Keep mud out of a greased pivot. The pivot's boss is 34 mm in diameter and ends in a neck 30 mm across and 7 mm long. Right at the neck's shoulder is a groove, 2.5 mm wide and 29 mm across at its floor.

Beyond the neck's end stand a 28 mm flange and, on it, a bolt head; together they reach 16.6 mm from the shoulder. They may turn against the boss and must not rub. Two wheels run close by, and their treads leave a clear space of 22 mm radius about the pivot's axis.

The cover is pulled off by hand for service and goes back on without tools, at −40 °C too if need be. It sees no load but packed snow and mud. 3,000 a year.

It has to stretch over a neck and grip a groove, so I mould it in a thermoplastic elastomer as a plain cup. The bore is 29.7 mm, 0.3 mm tight on the neck, which makes the seal. A small bead at the mouth comes in to 29 mm and drops into the groove. Getting it over the 30 mm neck takes only about 3 % of stretch, so a hand can do it, and the same give lets the bead strip off the mould's core.

The outside is 34 mm, flush with the boss, so there is no edge for mud to catch, and 5 mm remains to the wheels. Inside, the cup is 19 mm deep and clears the bolt head by 2.4 mm. The bore leaves at least 0.4 mm round the flange. The side wall is about 2 mm, the same as the end, so that it cools evenly and stays flexible in frost.

The model, in FreeCAD:

```python
"""Dust cap."""

import FreeCAD as App
import Part
from FreeCAD import Vector

BOSS_D = 34
NECK_D = 30
NECK_GROOVE = (29, 2.5)


r, R, bead = NECK_D / 2 - 0.15, BOSS_D / 2, NECK_GROOVE[0] / 2

# Half of a round piece's section, as (radius, height).
section = [
    (r, 0),
    (R, 0),
    (R - 0.3, 19),
    (r, 21),
    (0, 21),
    (0, 19),
    (r - 1, 19),
    (r - 0.2, 18),
    (r, NECK_GROOVE[1] - 0.2),
    (bead, 1.6),
    (bead, 1),
]
points = [Vector(x, 0, z) for x, z in section]
profile = Part.Face(Part.makePolygon(points + points[:1]))
cap = profile.revolve(Vector(0, 0, 0), Vector(0, 0, 1), 360)

result = cap
Part.show(result)
```
